A small toy motor raises a loader's arms through this worm, which must also keep them up when the power is off. The motor's shaft is 2 mm across and stands 9 mm out of its face; a boss round it is 1.6 mm high. The worm drives a 30-tooth wheel of module 0.5, one tooth per turn. The wheel's axis crosses at a right angle, 10.5 mm from the shaft's axis and 8.6 mm ahead of the motor's face. It runs at about 9,100 rpm. The motor gives 0.7 mN m in normal work and 2.4 mN m stalled. The mesh is greased and used indoors. There is no second bearing beyond the motor. 60,000 are needed yearly.

Holding without power means a flat thread. One start of module 0.5 climbs 1.57 mm a turn, and the centre distance leaves a pitch diameter of 6 mm. The lead angle is then atan(1.57 / 18.85) = 4.8°. A thinner worm would climb more steeply and hold less surely.

I mould it in acetal, which slides well at this speed, in a split mould with a pin for the bore. The bore is 1.96 mm, a press fit on the shaft, with a chamfer where it starts.

The worm is 10 mm long. Placed 2.2 mm off the motor's face it clears the boss, covers 6.8 mm of shaft, of which the chamfers on bore and shaft leave 6.3 mm gripped, and reaches 3.6 mm past the meshing point, so the contact stays within the thread. The shaft ends just past that point, so the side load falls where steel still backs the plastic. The outside is 6.9 mm across.

The part in build123d (millimetres):

```python
"""Worm. Single start, right hand. Its groove starts on +x at z = 0, the end toward the motor, 2.2 mm off the motor's face; z runs out along the shaft."""

import math
from build123d import *

PINION_GRIP = 0.04
LEAD_IN = 0.3
PRESSURE = 20
BACKLASH = 0.12
FINE = 0.5
WORM_D = 6
WORM_L = 10
MOTOR_SHAFT_D = 2


def tan(angle):
    return math.tan(math.radians(angle))


def outline(points):
    """A sketch through these corners; a third number rounds its corner."""
    with BuildSketch() as sketch:
        Polygon(*[p[:2] for p in points], align=None)
        for point in points:
            if len(point) > 2 and point[2]:
                fillet(sketch.vertices().sort_by_distance((*point[:2], 0))[0], point[2])
    return sketch.sketch


def discs(d, *places):
    with BuildSketch() as sketch:
        with Locations(*[p[:2] for p in places or [(0, 0)]]):
            Circle(d / 2)
    return sketch.sketch


def prism(sketches, start, end, taper=0, plane=Plane.XY, tip=0):
    """Sketches extruded from one height over the plane to another; the taper draws them in toward the end, the tip chamfers it."""
    faces = [face for sketch in (sketches if isinstance(sketches, list) else [sketches]) for face in sketch.faces()]
    up = (0, 0, math.copysign(1, end - start))
    with BuildPart() as feature:
        for face in faces:
            block = extrude(face, abs(end - start), dir=up, mode=Mode.PRIVATE).solid()
            walls = [wall for wall in block.faces() if wall.bounding_box().size.Z > abs(end - start) / 2]
            block = block.draft(walls, Plane((0, 0, 0), z_dir=up), taper) if taper else block
            add(block.chamfer(tip, None, block.faces().sort_by(Axis((0, 0, 0), up))[-1].outer_wire().edges()) if tip else block)
    return plane.offset(start) * feature.part


def pad(sketches, start, end, taper=0, plane=Plane.XY, twin=None, mode=Mode.ADD, tip=0):
    """Adds a prism to the part in hand, and its mirror image about the twin plane."""
    solid = prism(sketches, start, end, taper, plane, tip)
    add([solid, solid.mirror(twin)] if twin else solid, mode=mode)


def lead_in(d, places, mouth, depth, plane=Plane.XY, twin=None, mode=Mode.SUBTRACT):
    """Chamfers the mouths of holes; the depth's sign is the way in."""
    pad(discs(d + 2 * abs(depth), *places), mouth, mouth + 1.5 * depth, 45, plane, twin, mode)


CENTRE = [(0, 0)]
WORM_LEAD = math.pi * FINE

root, tip = WORM_D / 2 - 1.25 * FINE, WORM_D / 2 + 0.9 * FINE
half = lambda r: WORM_LEAD / 4 + BACKLASH / 4 + (r - WORM_D / 2) * tan(PRESSURE)
section = Plane.XZ * outline([(root, -half(root)), (tip + 0.05, -half(tip + 0.05)), (tip + 0.05, half(tip + 0.05)), (root, half(root))])
with BuildLine() as turn:
    Helix(WORM_LEAD, WORM_LEAD, WORM_D / 2)
with BuildPart() as worm:
    pad(discs(2 * tip), 0, WORM_L)
    groove = sweep(section, turn.line, is_frenet=True, mode=Mode.PRIVATE)
    for k in range(-1, math.ceil(WORM_L / WORM_LEAD) + 1):
        add(Pos(0, 0, k * WORM_LEAD) * groove, mode=Mode.SUBTRACT, clean=False)
    Hole((MOTOR_SHAFT_D - PINION_GRIP) / 2)
    lead_in(MOTOR_SHAFT_D - PINION_GRIP, CENTRE, 0, LEAD_IN)

result = worm.part
```
